A stepper motor's stator is a 46 mm stack of identical sheets, open to view between two castings. Design the sheet.

From the shaft axis, with x through the middle of a pole:

- The rotor is 53.84 mm across and has 50 teeth; the air gap is 0.08 mm.
- Eight coils, each of 30 turns of 1.0 mm wire, are wound in place from the bore. Their insulation needs 0.85 mm along the slot's walls.
- M3 tie screws pass at (25.2, 38.5) and every 90° from there; a 2 mm dowel at (20.5, −40.6).
- The front casting has cored holes, 5.2 mm across and open to the stack, at (−25.2, 38.5) and every 90° from there.
- Where they meet the stack, the castings are 85.5 mm across, with corners cut back to 29.5 mm from the centre lines for screw heads. The stack should lie level with them, within 0.1 mm.
- The field alternates at up to 833 Hz. Torque is 4.5 N m for the whole stack.
- Sheets must hold together before bonding.
- 1.84 million sheets a year.

With 1.84 million sheets a year, a progressive die is the only sensible route. M400-50A at 0.5 mm limits eddy losses, and 92 sheets make the 46 mm.

The bore is 54 mm. Each of the eight poles carries six teeth at the rotor's 7.2° pitch, parted by gaps 2 mm wide and 1 mm deep. The poles are 8.5 mm wide. Their flux splits both ways into the yoke, so that needs about 4.25 mm. It has 4.6, and 4.2 at the two fine grooves on each side. The slot mouths are 2.9 mm wide, to let the winding needle lay 1.0 mm wire.

The outline follows the castings and is 85.6 mm across, level with them. Tie screws get 3.4 mm holes and the dowel a 2.2 mm one. Four half-sheared pegs, 3 mm across and 0.25 high, sit in the lobes without tie screws and lock each sheet to the next. They point forward, and those of the foremost sheet stand in the front casting's cored holes.

CAD program (CadQuery, mm):

```python
"""Stator lamination."""

import math
import cadquery as cq

FRAME = 86
HALF = FRAME / 2
LOBE_ACROSS, LOBE_R, RELIEF_R = 25.2, 4.5, 4  # the eight lobes beside the relieved corners, which clear the heads of ISO 4762 M6 mounting screws
LOBE_OUT, RELIEF = HALF - LOBE_R, LOBE_ACROSS + LOBE_R
TIE_LOBES = [(LOBE_ACROSS, LOBE_OUT), (-LOBE_OUT, LOBE_ACROSS), (-LOBE_ACROSS, -LOBE_OUT), (LOBE_OUT, -LOBE_ACROSS)]
FREE_LOBES = [(-x, y) for x, y in TIE_LOBES]
DOWEL_AT = (20.5, -40.6)
DOWEL_HOLE = 2.2
CLEAR_M3 = 3.4
SHEET = 0.5
STATOR_INSET = 0.2  # level with the drafted castings
SCORE_AT, SCORE_W, SCORE_DEPTH = 16.5, 0.8, 0.4  # two fine grooves on each side
POLES, POLE_TEETH, ROTOR_TEETH = 8, 6, 50
TOOTH_PITCH, POLE_PITCH = 360 / ROTOR_TEETH, 360 / POLES
BORE = 54
YOKE, SHOE, POLE_W, SLOT_MOUTH = 38.2, 29.7, 8.5, 2.9
TOOTH_GAP, TOOTH_DEPTH = 2, 1
PEG_D, PEG_H = 3, 0.25  # half-sheared interlocks


def tan(degrees):
    return math.tan(math.radians(degrees))


def spun(point, degrees):
    """A point of the xy plane, turned about the axis."""
    c, s = math.cos(math.radians(degrees)), math.sin(math.radians(degrees))
    return (point[0] * c - point[1] * s, point[0] * s + point[1] * c)


def outline(height, inset=0):
    """The body's section: a square with its corners relieved for the mounting bolts."""
    across, relieved = FRAME - 2 * inset, 2 * (RELIEF - inset)
    return (
        cq.Workplane("XY")
        .rect(across, relieved)
        .extrude(height)
        .union(cq.Workplane("XY").rect(relieved, across).extrude(height))
        .edges("|Z")
        .filter(lambda e: abs(abs(e.Center().x) - abs(e.Center().y)) > 1)
        .fillet(LOBE_R - inset)
        .edges("|Z")
        .filter(lambda e: abs(abs(e.Center().x) - abs(e.Center().y)) < 1)
        .fillet(RELIEF_R + inset)
    )


def slot_corners():
    """The winding slot between the pole on x and the next one."""
    side = POLE_W / 2
    half = [(SHOE, SHOE * tan(POLE_PITCH / 2)), (SHOE, side), (YOKE, side), (YOKE, YOKE * tan(POLE_PITCH / 2))]
    return half + [spun((x, -y), POLE_PITCH) for x, y in half[2:0:-1]]


STATOR_GAPS = [k * POLE_PITCH + (n - (POLE_TEETH - 2) / 2) * TOOTH_PITCH for k in range(POLES) for n in range(POLE_TEETH - 1)]

lamination = outline(SHEET, STATOR_INSET)

slot = cq.Workplane("XY").polyline(slot_corners()).close().extrude(SHEET)
for k in range(POLES):
    lamination = lamination.cut(slot.rotate((0, 0, 0), (0, 0, 1), k * POLE_PITCH))

lamination = (
    lamination
    .polarArray(SHOE, POLE_PITCH / 2, 360, POLES)
    .rect(10, SLOT_MOUTH)
    .cutBlind(SHEET)
    .pushPoints([(0, 0)])
    .circle(BORE / 2)
    .cutBlind(SHEET)
    .pushPoints([cq.Location((0, 0, 0), (0, 0, 1), angle) * cq.Location((BORE / 2, 0, 0)) for angle in STATOR_GAPS])
    .rect(2 * TOOTH_DEPTH, TOOTH_GAP)
    .cutBlind(SHEET)
    .rarray(2 * (HALF - STATOR_INSET), 2 * SCORE_AT, 2, 2)
    .rect(2 * SCORE_DEPTH, SCORE_W)
    .cutBlind(SHEET)
    .rarray(2 * SCORE_AT, 2 * (HALF - STATOR_INSET), 2, 2)
    .rect(SCORE_W, 2 * SCORE_DEPTH)
    .cutBlind(SHEET)
    .pushPoints(TIE_LOBES)
    .circle(CLEAR_M3 / 2)
    .cutBlind(SHEET)
    .pushPoints([DOWEL_AT])
    .circle(DOWEL_HOLE / 2)
    .cutBlind(SHEET)
)

pegs = cq.Workplane("XY", origin=(0, 0, SHEET)).pushPoints(FREE_LOBES).circle(PEG_D / 2).extrude(PEG_H)
lamination = lamination.union(pegs).pushPoints(FREE_LOBES).circle(PEG_D / 2).cutBlind(PEG_H)

result = lamination
```
